A floating 104 mm ball shuts a valve's side port by pressing on this ring with about 4 kN at 8 bar, in water with farm chemicals at up to 50 °C, and must still turn by hand. Measured from the ball's centre along the port, the ring's pocket is 92.2 mm in diameter, runs from 36.5 to 45.1 mm and has crush ribs that grip on 91.7 mm; an O-ring in a groove of its floor, 68.4 to 81.2 mm across, pushes the ring at the ball, and the port behind is 64 mm. A flat on the ball, 38 mm from its centre and parallel to the port, must never cut the sealing band; each valve takes two, so 12,000 a year.

Low friction and chemical resistance call for PTFE, turned from tube so that little is wasted. The outside is 92 mm: free in the pocket by 0.1 mm all round, but held by the crush ribs until the ball shuts it in.

The sealing face is a sphere of 52 mm radius, the same as the ball's. It starts at a 65 mm bore, just clear of the 64 mm port, and stops at 76 mm, because the ball's flat begins 38 mm from the centre. That band has a projected area of 1,218 mm², so 4 kN presses on it with 3.3 MPa.

The back lies 45 mm from the ball's centre, which leaves 0.1 mm of float above the pocket's floor for the O-ring to work in. The ring is 9.5 mm thick outside and still 4.4 mm at its bore, so there is no feather edge to curl. A 0.5 mm chamfer on the back leads it in between the ribs.

The part in OpenSCAD (millimetres):

```openscad
// Seat.

$fn = 192;

BALL_R = 52;
SEAT_BORE_R = 32.5;
SEAT_LAND_R = 38;
SEAT_R = 46;
SEAT_BACK = 45;
SEAT_CHAMFER = 0.5;
SEAT_FRONT = sqrt(pow(BALL_R, 2) - pow(SEAT_LAND_R, 2));

// The ball's arc runs from the bore out to the land
bore_angle = asin(SEAT_BORE_R / BALL_R);
land_angle = asin(SEAT_LAND_R / BALL_R);
arc_steps = 12;
ball_arc = [
    for (i = [0 : arc_steps])
        let (a = bore_angle + (land_angle - bore_angle) * i / arc_steps)
            [BALL_R * sin(a), BALL_R * cos(a)]
];

// Half section: radius, then distance along the axis
module seat_profile() {
    polygon(concat(
        [
            [SEAT_R, SEAT_FRONT],
            [SEAT_R, SEAT_BACK - SEAT_CHAMFER],
            [SEAT_R - SEAT_CHAMFER, SEAT_BACK],
            [SEAT_BORE_R, SEAT_BACK]
        ],
        ball_arc
    ));
}

rotate([0, 90, 0])
    rotate_extrude()
        seat_profile();
```
